- This is the port upper skin panel of a flooded underwater vehicle, from the bow seam to the seam amidships.
- Datum: nose and axis of the hull; y runs aft, x to port, z up.
- Outer radius: 480 at y 1200, 594 at 1500, 741 at 2000, 792 at 2500, 800 at 3000, 794 at 3500, in a fair curve.
- Edges: y 1369 and 3454, x 2, z 252.
- It lies on four rims with M8 threads, 38 and 74 degrees above the horizontal, at y 1383, 2188, 3026 and 3440. The first three slide 4 mm either way along the aluminium frame; the last is fixed.
- A fairing is screwed on top with M6 at x, y: 103, 1745; 224, 2000; 236, 2340; 187, 2650; 90, 2930.
- Passing through on the centreline: a modem of 110 diameter at y 2320, and a lifting plate, 20 thick and about 130 wide, at y 3085.
- Air must escape as the hull floods.
- Flow at 10 knots, -10 to 50 °C, seawater.
- 20 a year; the shop lays up no composites.

A double-curved panel at 20 a year wants cheap tooling, so PVC sheet is formed over a plug, then routed and drilled. The sheet starts at 11 mm, since forming thins it, and finishes at 9.

That thickness suits the screws. A countersink for M8 goes 4.8 mm deep and leaves 4.2 under the head; a 6 mm skin would keep just 1.2. Flush heads keep the flow smooth. The fairing screws go into threaded inserts in 7 mm holes, because PVC threads wouldn't last repeated removal.

PVC grows about 0.07 mm per metre and kelvin, the aluminium frame 0.023. Over the 2057 mm between the first and last screws, 30 K either side of 20 °C makes a difference of 2.9 mm, which the sliding rims take up.

The modem gets half of a 130 mm opening, 10 mm clear all round. The lifting plate gets half of a 160 x 40 slot, 10 mm clear on each face.

Most of the air leaves by a 50 mm hole at y 2500, outside the fairing, and by a curved slot 8 mm wide near the front. The hole's upper edge lies about 85 mm below the crown; the air above it leaves by the 4 mm centre seam, the lifting plate's slot and the modem's opening. What comes up under the fairing, by the modem's opening and most of the seam, goes out through an 8 mm vent in the fairing's crest. The curved slot's walls lean 15 degrees forward, with the skin.

The part in build123d (millimetres):

```python
"""Fore top port."""

import functools
import math
from bisect import bisect
from build123d import *

LENGTH = 6500
AXIS = 800  # the hull's greatest radius, and the reach of cuts and boxes
OFFSETS = [(0, 50), (300, 128), (600, 250), (900, 372), (1200, 480), (1500, 594), (1750, 680), (2000, 741), (2500, 792),
           (3000, 800), (3500, 794), (4000, 771), (4500, 717), (5000, 622), (5500, 482), (6000, 312), (6425, 119)]  # y, radius
BAND = 90  # the fair line is followed in straight lengths up to this
SKIN = 9
SEAM, SEAM_Z = 4, 250  # width of the seams, height of the flank seams
INSERT_D = 7
SKIN_ANGLES = (-74, -38, -11, 11, 38, 74)  # flush screws on each half of a rim
SKIN_ROW = 16  # from a ring seam to its screws
COUNTERSINK = {6: 14, 8: 18.6}
HUMP_SCREWS = [(103, 1745), (224, 2000), (236, 2340), (187, 2650), (90, 2930)]
BROW, BROW_W = [(85, 1620), (160, 1490), (290, 1425)], 8  # curved vent slot in the forehead
BROW_LEAN = 15  # its walls lean forward with the skin
VENT_D, VENT_AT = 50, (380, 2500)
WEBS, WEB_T = (1410, 2225, 3060, 3485, 4320, 4745, 5525), 15  # fore faces
RIM_W = 60
RIM_AFT = (4, 5, 7)  # rims that lie behind their web
SLIDING_RIMS = (0, 1, 2, 4, 5, 6)
RIM_FLOAT = 4
YOKE_T = 20
YOKE_W = 190
YOKE_SLOT = 40  # width of the yokes' slots in the skin
SENSOR_GAP = 10  # round a sensor in its window
MODEM_Y = 2320
MODEM_D = 110
ARRAY_ANGLE = -11
ROTOR_Y = 5580
ROTOR_W = 100
BULKHEAD_Y = 5720
BULKHEAD_T = 20
CLEARANCE = {4: 4.5, 5: 5.5, 6: 6.6, 8: 9, 10: 11, 12: 13.5, 16: 17, 30: 31}
SIDES = (1, -1)  # port, starboard
MERIDIAN = Plane((0, 0, 0), x_dir=(0, 0, -1), z_dir=(1, 0, 0))  # sketches of radius and y
WEB_FACES = [(y, y + WEB_T) for y in WEBS] + [(BULKHEAD_Y, BULKHEAD_Y + BULKHEAD_T)]
RIM_GAPS = [RIM_FLOAT * (k in SLIDING_RIMS) for k in range(len(WEB_FACES))]
RIMS = [back + RIM_GAPS[k] if k in RIM_AFT else front - RIM_GAPS[k] - RIM_W for k, (front, back) in enumerate(WEB_FACES)]  # fore faces
FAIR_LINE = Edge.make_spline(OFFSETS)
LOFTING = [tuple(FAIR_LINE @ (k / 500))[:2] for k in range(501)]
BREAKS = sorted([0, *RIMS, *(y + RIM_W for y in RIMS), ROTOR_Y, ROTOR_Y + ROTOR_W, OFFSETS[-1][0]])
STATIONS = [a + (b - a) * k / n for a, b in zip(BREAKS, BREAKS[1:]) for n in [1 if a == ROTOR_Y else math.ceil((b - a) / BAND)] for k in range(n)] + BREAKS[-1:]


def between(rows, y):
    k = min(max(bisect([row[0] for row in rows], y), 1), len(rows) - 1)
    (y0, r0), (y1, r1) = rows[k - 1], rows[k]
    return r0 + (r1 - r0) * (y - y0) / (y1 - y0)


@functools.cache
def lines(depth):
    """The hull's line, so far below its surface."""
    return [(y, between(LOFTING, y) - depth * math.hypot(1, (between(LOFTING, y + 20) - between(LOFTING, y - 20)) / 40)) for y in STATIONS]


def radius(y, depth=0):
    return between(lines(depth), y)


def slope(y):
    return radius(y + 0.5) - radius(y - 0.5)


def profile(y0, y1, depth=0):
    return [(radius(y, depth), y) for y in (y0, *(s for s in STATIONS if y0 + 0.1 < s < y1 - 0.1), y1)]


def radial(angle):
    return Rot(0, 90 - angle, 0)


def on_skin(angle, y, lean=None):
    """A frame on the hull's surface: z outward, y aft."""
    return radial(angle) * Pos(0, y, radius(y)) * Rot(math.degrees(math.atan(slope(y) if lean is None else lean)), 0, 0)


def on_back(x, y, lift=0):
    return on_skin(math.degrees(math.acos(x / radius(y))), y) * Pos(0, 0, lift)


def lifted(places, z):
    return [place * Pos(0, 0, z) for place in places]


SCREW_ROW = [round(y + RIM_W / 2 - 24 * slope(y + RIM_W / 2)) for y in RIMS]  # the screws lean with the skin
FORE_SEAM = SCREW_ROW[0]
AFT_SEAM = SCREW_ROW[3]
ARRAY_LEAN = (radius(SCREW_ROW[4]) - radius(AFT_SEAM)) / (SCREW_ROW[4] - AFT_SEAM)


def skin_holes(k, angles=SKIN_ANGLES):
    """The skin's screws on the port half of a rim."""
    holes = []
    for angle in angles:
        if k in (3, 4) and abs(angle) == abs(ARRAY_ANGLE):
            holes.append(on_skin(angle, SCREW_ROW[k], ARRAY_LEAN))
        else:
            holes += [on_skin(angle, SCREW_ROW[k] + row) for row in ((-SKIN_ROW, SKIN_ROW) if k in (0, 3) else (0,))]
    return holes


def holes_in(y0, y1, z0, z1):
    return [at for k in range(7) for at in skin_holes(k) if y0 < at.position.Y < y1 and z0 < at.position.Z < z1]


FORE_TOP_SCREWS = holes_in(FORE_SEAM, AFT_SEAM, SEAM_Z, AXIS)
HUMP_HOLES = [on_back(side * x, y) for side in SIDES for x, y in HUMP_SCREWS]


def holes(places, d, depth=None, sink=None):
    """A countersink starts 1 mm out, to run clear of a curved face."""
    with Locations(*lifted(places, 1 if sink else 0)):
        if sink:
            CounterSinkHole(d / 2, sink / 2 + 1, depth + 1, 90)
        else:
            Hole(d / 2, depth)


def band(front, back):
    """The section between two lines of the hull."""
    with BuildSketch(MERIDIAN) as section:
        Polygon(*front, *back[::-1], align=None)
    return section.sketch


@functools.cache
def shell(y0, y1, outer=0, inner=SKIN):
    with BuildPart() as body:
        revolve(band(profile(y0, y1, outer), profile(y0, y1, inner)), Axis.Y)
    return body.part


def quarter(y0, y1):
    """The skin between the centre seam and the port flank seam."""
    with BuildPart() as panel:
        add(shell(y0, y1))
        with Locations((SEAM / 2, 0, SEAM_Z + SEAM / 2)):
            Box(AXIS, LENGTH, AXIS, align=Align.MIN, mode=Mode.INTERSECT)
    return panel.part


FORE_PANEL = (FORE_SEAM + SEAM / 2, AFT_SEAM - SEAM / 2)


def fore_top_openings():
    with BuildSketch() as plan:
        with Locations((0, MODEM_Y)):
            Circle(MODEM_D / 2 + SENSOR_GAP)
        with Locations((0, WEBS[2] + WEB_T + YOKE_T / 2)):
            RectangleRounded(YOKE_W - 30, YOKE_SLOT, 10)
    return plan.sketch


def seen_from_ahead(points, lean):
    """Points on the hull's back, as seen from above and so many degrees ahead."""
    return [tuple((Rot(-lean, 0, 0) * on_back(*point)).position)[:2] for point in points]


def brow_slot():
    with BuildSketch() as plan:
        with BuildLine(mode=Mode.PRIVATE) as brow:
            ThreePointArc(*seen_from_ahead(BROW, BROW_LEAN))
        SlotArc(brow.edge(), BROW_W)
    return plan.sketch


@functools.cache
def make_fore_top_port():
    with BuildPart() as panel:
        add(quarter(*FORE_PANEL))
        extrude(fore_top_openings(), AXIS, mode=Mode.SUBTRACT)
        extrude(Rot(BROW_LEAN, 0, 0) * brow_slot(), AXIS, both=True, mode=Mode.SUBTRACT)
        holes(FORE_TOP_SCREWS, CLEARANCE[8], 2 * SKIN, COUNTERSINK[8])
        holes(HUMP_HOLES, INSERT_D, 2 * SKIN)
        holes([on_back(*VENT_AT)], VENT_D, 2 * SKIN)
    return panel.part


result = make_fore_top_port()
```
